A laser head slides along x and looks toward +y. Near the end of its travel it must meet a fixed target that checks both its distance zero and its travel reading. Design that target.

Datum: the rail-side M6 bolt, at the underside of the spacer that carries the target. The second bolt is at y -19. Two 4 mm dowels point down from the spacer at x 14, y 6 and y -45; their pitch may be off by a few tenths.

The beam runs 85 mm above the datum and stops at x -10. It must step onto the target's edge at x -20, within 0.1 mm. The head's face is at y 29.5 and reads from 30 mm on. Nothing may stand beyond y 79.

The carriage passes 6 mm above the datum out to y 50, and its knob reaches x -29.

Expect knocks of 50 N at the top, toward +y, after which it must return to its place. Outdoors. Five a year.

The target has to give way to a knock and come back, so it is a spring: 1.2 mm stainless 301, 40 mm wide, laser-cut and bent once into an L. The level leg passes under the carriage, and the upright stands 35 mm from the head, safely inside its range. It ends about 10 mm above the beam.

50 N at the top gives 50 x 96/(40 x 1.2²/6) = about 500 MPa. Spring-hard 301 stands roughly twice that; mild steel would stay bent. The bend has a 5 mm inside radius.

The bolts pass through 6.6 mm holes and only clamp. One dowel fits a 4.05 mm hole, the other a slot of 4.05 x 5.05 mm that lies along the line of the dowels. The slot takes up the pitch error, while the pair still fixes the edge sideways. Tumbling leaves the matt face that a triangulation laser reads best.

The part in build123d (millimetres):

```python
"""Target strip. Its matt face is the zero of the distance reading. The step at its edge, 10 before the carriage stops, checks the travel reading.

The origin is on the bolts' line, at the upright's outer face and the leg's underside: x 0, y 66, z -1.2 from the brief's datum.
STRIP_Y and the y values of the bolts and dowels count from another zero, at the datum's y 19.
"""

from build123d import *

CLEAR = {3: 3.4, 4: 4.5, 5: 5.5, 6: 6.6}
PAN_SCREW_Y = (-13, -64)
DOWEL_D = 4
DOWEL_PLAY = 0.05
STRIP_Y = 47
STRIP_W = 40
STRIP_H = 97
STRIP_LEG = 118
STRIP_BOLT_Y = (-19, -38)  # a shoe under the carriage passes beside the second bolt
STRIP_DOWEL_X = 14
STRIP_DOWELS = [(STRIP_DOWEL_X, y) for y in PAN_SCREW_Y]
STRIP_SLOT = 1  # the second dowel stands in a slot, so much longer than wide, which takes up the error in their pitch
STRIP_T, STRIP_R = 1.2, 5  # spring strip, which comes back from a knock
BASE = (Align.CENTER, Align.CENTER, Align.MIN)


def bend_section(plane, centre, radius, thickness, quadrant):
    """A right-angle bend in sheet, seen along its line."""
    with BuildSketch(plane) as bend:
        with Locations(centre):
            Circle(radius + thickness)
            Circle(radius, mode=Mode.SUBTRACT)
            Rectangle(10, 10, align=[Align.MIN if way > 0 else Align.MAX for way in quadrant], mode=Mode.INTERSECT)
    return bend.sketch


STRIP_HOLE_AT, STRIP_SLOT_AT = [(x, y - STRIP_Y) for x, y in STRIP_DOWELS]


def strip_slot_face(width):
    with BuildSketch() as slot:
        with Locations(STRIP_SLOT_AT):
            SlotCenterToCenter(STRIP_SLOT, width, rotation=90)
    return slot.sketch


def strip_leg_face(dowel_hole=DOWEL_D + DOWEL_PLAY):
    with BuildSketch() as leg:
        with Locations((0, -STRIP_LEG)):
            Rectangle(STRIP_W, STRIP_LEG - STRIP_T - STRIP_R, align=(Align.CENTER, Align.MIN))
        with Locations(*[(0, y - STRIP_Y) for y in STRIP_BOLT_Y]):
            Circle(CLEAR[6] / 2, mode=Mode.SUBTRACT)
        with Locations(STRIP_HOLE_AT):
            Circle(dowel_hole / 2, mode=Mode.SUBTRACT)
        add(strip_slot_face(dowel_hole), mode=Mode.SUBTRACT)
    return leg.sketch


bend = STRIP_T + STRIP_R
with BuildPart() as strip:
    extrude(strip_leg_face(), STRIP_T, dir=(0, 0, 1))
    extrude(bend_section(Plane.YZ, (-bend, bend), STRIP_R, STRIP_T, (1, -1)), STRIP_W / 2, both=True)
    with Locations((0, -STRIP_T / 2, bend)):
        Box(STRIP_W, STRIP_T, STRIP_H - bend, align=BASE)

result = strip.part
```
